- Takes up the slack in a potato planter's drive chain by pressing on the back of its loose run.
- The chain is 1/2 x 1/8 inch cycle chain, 8.2 mm over its pins, with side plates 8.2 mm high.
- It turns on a fixed steel spindle, 9.8 mm in diameter, on a sprung arm. Between the arm and the end washer there is 22.5 mm.
- The spring presses it on the chain with about 7 N, at up to 100 rev/min.
- The arm can sit slightly out of line, and the chain must not climb off.
- Gritty soil, rain, and no regular greasing.
- Quantity: 1,000 yearly.

With 7 N at 100 rev/min and nobody greasing it, a plain plastic bore on the steel spindle will do, without a bearing. Acetal runs dry against steel and takes up little water. The 10 mm bore gives 0.2 mm of play.

The chain's side plates ride on a tread 26 mm in diameter. The tread is 13 mm wide, 2.4 mm more than the chain on each side, so an arm slightly out of line doesn't make the plates rub.

Flanges of 41 mm stand 7.5 mm above the tread. That covers most of the 8.2 mm plates, so a slack chain can't easily climb out. Each flange is 4 mm thick, which makes the roller 21 mm wide and leaves 1.5 mm of end play on the spindle.

It is turned from bar in one piece. A thousand a year doesn't justify a mould. The ends of the bore stay plain, and the flanges' outer edges are chamfered 0.5 mm.

The part in FreeCAD (millimetres):

```python
"""Roller."""

import FreeCAD as App
import Part
from FreeCAD import Vector

SPINDLE_D = 10
ROLLER_D, ROLLER_W, TREAD_D, TREAD_W = 41, 21, 26, 13
FLANGE_W = (ROLLER_W - TREAD_W) / 2
CHAMFER = 0.5

profile = Part.makePolygon([
    Vector(SPINDLE_D / 2, 0, 0),
    Vector(SPINDLE_D / 2, 0, ROLLER_W),
    Vector(ROLLER_D / 2 - CHAMFER, 0, ROLLER_W),
    Vector(ROLLER_D / 2, 0, ROLLER_W - CHAMFER),
    Vector(ROLLER_D / 2, 0, ROLLER_W - FLANGE_W),
    Vector(TREAD_D / 2, 0, ROLLER_W - FLANGE_W),
    Vector(TREAD_D / 2, 0, FLANGE_W),
    Vector(ROLLER_D / 2, 0, FLANGE_W),
    Vector(ROLLER_D / 2, 0, CHAMFER),
    Vector(ROLLER_D / 2 - CHAMFER, 0, 0),
    Vector(SPINDLE_D / 2, 0, 0),
])

result = Part.Face(profile).revolve(Vector(0, 0, 0), Vector(0, 0, 1), 360)
Part.show(result)
```
